Design the lid that closes a pool robot's motor box from below and keeps it dry at 3 m depth, 0.3 bar. Heights count from the box's rim, up into the box, in mm. The mouth is 92 x 276 with 10 mm corners, and a flat land 16 wide runs round it. From the mouth's centre, the land has 14 pilots for 3.9 mm thread-forming screws: at x ±57 with y 0, ±62 and ±124, and at x ±37 with y ±148.5.

The seal is a 3 mm nitrile cord. Inside, a motor bracket comes down to 6 at y -133 to -136, and the gear motor behind it to 8. A drying sachet of 55 x 30 x 8 must lie on the lid under that motor without sliding about. Below, a filter bag's felt starts at -12, and screw heads take 3.2 of that room. The line can't weld or glue. 30,000 a year.

Pressure pushes this lid inward over a wide mouth, so stiffness decides its form. I mould it in glass-filled PP, with a 3 mm floor and six cross ribs 2 mm thick, which end 6 mm above the rim, under the motor.

The widest gap between ribs is 70 mm. A rib beside it carries about 52 mm of floor: 0.03 N/mm² x 52 x 92² / 8 gives 1,650 N mm and about 24 MPa at its tip. The sachet lies between two ribs 35 mm apart. These alone would let it slide 16 mm each way along them, so two short ribs run from one to the other, at x ±30, 2 mm thick and just as high. They leave it 1.5 mm each way.

The cord lies in a groove 2.3 mm deep and 3.8 mm wide, 4 mm outside the mouth. That squeezes it 23 % once the faces meet, so the screws can't crush it. A tapered spigot, 3 mm high, finds the mouth while the lid is offered up.

Outside the groove the flange is hollowed to a thin outer wall and 9 mm bosses at the screws. That avoids thick plastic that would sink. The underside is flat and ends at -5.3, so the screw heads stay 3.5 mm clear of the felt.

CAD program (FreeCAD, mm):

```python
"""Box lid. The box's rim, the brief's height 0, lies at z = 62; +z runs up into the box."""

import math
import FreeCAD as App
import Part
from FreeCAD import Vector

DRAFT = 1  # degrees, moulded walls
FINE_DRAFT = 0.6  # degrees, box_ring's default
CLEAR = 4.4
BOSS = 8.4
BOX_X = 46
BOX_Y = 138
BOX_R = 10
BOX_RIM = 62
BOX_FLANGE = 16
RIM_SCREWS = [*((s * 57, y) for s in (1, -1) for y in (-124, -62, 0, 62, 124)), *((x, s * (BOX_Y + 10.5)) for s in (1, -1) for x in (-37, 37))]
GROOVE_DEEP = 2.3
GROOVE_W = 3.8
GASKET_OFFSET = 4
BOX_LID_T = 3


def slope(degrees):
    return math.tan(math.radians(degrees))


def cone(d, z0, z1, at=(0, 0), draft=DRAFT):
    """A boss or core pin along z, d across at z0 and narrower toward z1."""
    base, axis, height = Vector(at[0], at[1], z0), Vector(0, 0, z1 - z0), abs(z1 - z0)
    if draft:
        return Part.makeCone(d / 2, d / 2 - height * slope(draft), height, base, axis)
    return Part.makeCylinder(d / 2, height, base, axis)


def outline(centres, radius, z, start=0):
    """A closed wire of equal arcs about the centres, counterclockwise from the angle start, joined by lines."""
    turn = 360 / len(centres)
    arcs = [
        Part.makeCircle(radius, Vector(x, y, z), Vector(0, 0, 1), start + i * turn, start + (i + 1) * turn)
        for i, (x, y) in enumerate(centres)
    ]
    edges = []
    for arc, following in zip(arcs, arcs[1:] + arcs[:1]):
        edges += [arc, Part.makeLine(arc.lastVertex().Point, following.firstVertex().Point)]
    return Part.Wire(edges)


def tapered(width, length, radius, z0, z1, draft=DRAFT):
    """A rounded rectangle at z0, drawn to z1 with draft."""
    x, y = width / 2 - radius, length / 2 - radius
    centres = [(x, y), (-x, y), (-x, -y), (x, -y)]
    less = abs(z1 - z0) * slope(draft)
    return Part.makeLoft([outline(centres, radius, z0), outline(centres, radius - less, z1)], True, True)


def rib(a, b, thick, z0, z1, draft=DRAFT):
    """A straight rib or slot with round ends, from a to b."""
    start = math.degrees(math.atan2(b[1] - a[1], b[0] - a[0])) - 90
    less = abs(z1 - z0) * slope(draft)
    return Part.makeLoft([outline([b, a], thick / 2, z0, start), outline([b, a], thick / 2 - less, z1, start)], True, True)


def box_ring(more, z0, z1, draft=FINE_DRAFT):
    """The outline of the motor box's mouth, grown by more."""
    return tapered(2 * (BOX_X + more), 2 * (BOX_Y + more), BOX_R + more, z0, z1, draft)


BOX_LID_FLOOR = BOX_RIM - GROOVE_DEEP
BOX_LID_FOOT = BOX_LID_FLOOR - BOX_LID_T

inner, outer = GASKET_OFFSET - GROOVE_W / 2, GASKET_OFFSET + GROOVE_W / 2
lid = box_ring(BOX_FLANGE, BOX_LID_FOOT, BOX_RIM, 2)
lid = lid.cut(box_ring(BOX_FLANGE - 2.2, BOX_LID_FLOOR, BOX_RIM, 0))
lid = lid.multiFuse([box_ring(outer + 2, BOX_LID_FLOOR, BOX_RIM, 0), *(cone(BOSS + 0.6, BOX_LID_FLOOR, BOX_RIM, p, 0) for p in RIM_SCREWS)]).removeSplitter()
lid = lid.cut(box_ring(outer, BOX_LID_FLOOR, BOX_RIM, 0))
lid = lid.multiFuse([box_ring(inner, BOX_LID_FLOOR, BOX_RIM, 0), box_ring(-0.2, BOX_RIM, BOX_RIM + 3, 8)]).removeSplitter()  # the groove's inner wall and the spigot
lid = lid.cut(box_ring(-2, BOX_LID_FLOOR, BOX_RIM + 3, -DRAFT))
ribs = [rib((1.4 - BOX_X, y), (BOX_X - 1.4, y), 2, BOX_LID_FLOOR, BOX_RIM + 6) for y in (-105, -70, -35, 35, 70, 105)]
ribs += [rib((x, -104.5), (x, -70.5), 2, BOX_LID_FLOOR, BOX_RIM + 6) for x in (30, -30)]  # stops at both ends of the drying sachet
lid = lid.multiFuse(ribs).removeSplitter()
lid = lid.cut([cone(CLEAR, BOX_LID_FOOT, BOX_RIM, p, 0) for p in RIM_SCREWS])

result = lid
Part.show(result)
```
